- Gives a rubber sealing lip a smooth, dry face to run on, at the mouth of a robot joint's housing.
- Measured from the seam's mid-plane, along the joint's axis:
  - housing mouth: a flat face at 4.55 mm, with an 84 mm bore behind it that has a 0.3 mm lead-in;
  - rubber lip: runs at about 89.5 mm diameter and needs its face at 3.75 mm;
  - metal clamp: turns with its side at 3.5 mm, from 70.4 to 88.5 mm diameter.
- A neck of 69.8 mm diameter turns inside.
- The lip passes at up to 180°/s with light pressure. No lubricant.
- The painted barrel outside is 90 mm; nothing may stand beyond it.
- 5,000 needed a year.

Rubber on bare or painted aluminium would wear and drag. PTFE runs dry against it. It doesn't flow like other plastics when it melts, so the ring is turned from tube instead of moulded.

The section is an L. A flange 0.8 mm thick fills the space from the housing's face at 4.55 mm to the lip's plane at 3.75 mm. It is 89.8 mm across, so it carries the lip yet stays inside the barrel.

A sleeve 2.5 mm long enters the 84 mm bore. At 84.08 mm it is a light push fit, with a 0.3 mm chamfer to start it. PTFE creeps, so this fit alone can't be trusted for years. The clamp's side stands only 0.25 mm from the flange and stops the ring from walking out. The 81 mm bore is well clear of the turning neck.

CAD program (FreeCAD, mm):

```python
"""Large slide ring."""

import FreeCAD as App
import Part
from FreeCAD import Vector

LEAD_IN = 0.3
SLIDE_RING = 0.8

# Round sizes are radii.
r = 45
ring = 7.5  # width of the seam ring
gear_r = 42

half = ring / 2
mouth = half + SLIDE_RING
seat, end = gear_r + 0.04, mouth + 2.5

profile = Part.makePolygon([
    Vector(gear_r - 1.5, 0, half),
    Vector(r - 0.1, 0, half),
    Vector(r - 0.1, 0, mouth),
    Vector(seat, 0, mouth),
    Vector(seat, 0, end - LEAD_IN),
    Vector(seat - LEAD_IN, 0, end),
    Vector(gear_r - 1.5, 0, end),
    Vector(gear_r - 1.5, 0, half),
])

result = Part.Face(profile).revolve(Vector(0, 0, 0), Vector(0, 0, 1), 360)
Part.show(result)
```
